A vibratory screw feeder shakes a rail against a counterweight. Both stand on leaf springs, and this is the leaf.

- Each mass is 2 kg, rides on four leaves that act in parallel, and must resonate at 55 Hz.
- Throw: ±0.35 mm across the leaf. Both ends stay parallel.
- Each end is clamped between flat metal faces 14 mm high; 34 mm lies between the two clamped zones.
- Two M4 screws go through each end, 11 mm apart. The two pairs are 48 mm apart along the leaf.
- The next leaves stand beside it at a pitch of 26 mm and swing the opposite way, so they mustn't touch.
- Indoors, dry.
- Life: 4,000 hours a year, which is 55 x 3,600 x 4,000 = 790 million cycles.
- 2,400 leaves a year.

Resonance sets the stiffness. For 2 kg at 55 Hz the four leaves together need (2π x 55)² x 2 = 239 N/mm, or 60 N/mm each. A leaf 22 mm wide and 0.8 mm thick with 34 mm free gives E b t³ / L³ = 206,000 x 22 x 0.8³ / 34³ = 59 N/mm. Thickness is the sensitive size: 1.0 mm would raise the resonance to about 76 Hz. The width leaves 4 mm to the next leaf.

The bending stress is 3 E t x 0.35 / L² = 150 MPa. That is low for spring steel, as it must be for some 800 million cycles a year.

The leaf is cut from strip that is already tempered, so no heat treatment can warp it afterwards. Then it is tumbled, because a fatigue crack would start at a sharp or burred edge. It is 62 mm long, 34 free and 14 in each clamp. The four 4.5 mm holes lie wholly under the clamps, out of the part that bends.

The part in CadQuery (millimetres):

```python
"""Leaf spring."""

import cadquery as cq

LEAF_W, LEAF_T, LEAF_FREE, LEAF_HOLES = 22, 0.8, 34, 11  # four leaves give 236 N/mm: 55 Hz with each mass of 2 kg
CLAMP_H = 14
CLAMP_AT = (LEAF_FREE + CLAMP_H) / 2
CLEAR = {3: 3.4, 4: 4.5, 5: 5.5, 6: 6.6, 8: 9}

leaf = (
    cq.Workplane("XY")
    .rect(LEAF_W, LEAF_FREE + 2 * CLAMP_H)
    .extrude(LEAF_T)
    .edges("|Z")
    .fillet(1)
    .faces(">Z")
    .workplane(origin=(0, 0, 0))
    .rarray(LEAF_HOLES, 2 * CLAMP_AT, 2, 2)
    .hole(CLEAR[4])
)

result = leaf
```
